The on/off switch of a pool robot sits in the underside of its sealed housing and needs a flexible cover that keeps water out at 2 m. Heights are measured outward from the housing's face, round the switch's axis.

- A steel washer, 26 mm across and 1 mm thick, lies on the face. The switch's head, 22 mm across, stands on it up to 3 mm; its outer edge is bevelled by 0.8 mm.
- The button is 14.5 mm across, stands out to 3.3 mm and moves in by 2.5 mm.
- The housing has a ring groove under the washer, from 10.7 to 14.6 mm radius and 1.6 mm deep. The switch's nut draws the washer down hard on the face inside the groove.
- The cover is put on the switch and washer before they go into the housing.
- It must not stand out by more than 6 mm.
- Pressed with a thumb; chlorinated water.
- 50,000 a year.

The nut's pull is already there, so I let it make the seal. The boot's foot lies in the groove and is 2 mm thick where the washer leaves 1.6 mm. It is squeezed by a fifth, and the steel stops on the housing, so overtightening cannot crush it.

The boot wraps round the washer's edge and over the head. To go on, its 22 mm opening stretches over the 26 mm washer, by 18 percent. Silicone takes that easily, and for the same reason the moulding can be stripped off its mushroom-shaped core without a split tool.

The crown is 1 mm thick, so that a thumb can work the button through it. It clears the button by 0.2 mm and ends 4.5 mm from the face, inside the 6 mm allowed.

At 2 m the water lays the crown on the button with about 5 N: 3 N over the button's own face, and the rest from half of the ring between it and the crown's edge, since the button stands higher than the head. The switch must need more than that, which has to be tested.

The part in CadQuery (millimetres):

```python
"""Switch boot. Wraps the switch's head and washer, which squeezes its foot in the groove; z = 0 lies on the housing."""

import cadquery as cq

SQUEEZE = 0.2
SWITCH_WASHER = (19.1, 26, 1)
BOOT_T, BOOT_GROOVE, BOOT_DEPTH = 1, (10.7, 14.6), 1.6
BUTTON_HEAD = 22

r, foot, crown = SWITCH_WASHER[1] / 2, BOOT_DEPTH / (1 - SQUEEZE) - BOOT_DEPTH, SWITCH_WASHER[2] + 2.5
bore, flat, out = BOOT_GROOVE[0] + 0.3, BUTTON_HEAD / 2 - 0.8, r + 1.2
boot = (
    cq.Workplane("XZ")
    .polyline([(bore, -BOOT_DEPTH), (out, -BOOT_DEPTH), (out, SWITCH_WASHER[2] + 0.6), (flat + 0.5, crown + BOOT_T), (0, crown + BOOT_T), (0, crown), (flat, crown),
               (r, SWITCH_WASHER[2] + 0.1), (r, foot), (bore, foot)])
    .close()
    .revolve(360, (0, 0, 0), (0, 1, 0))
)

result = boot
```
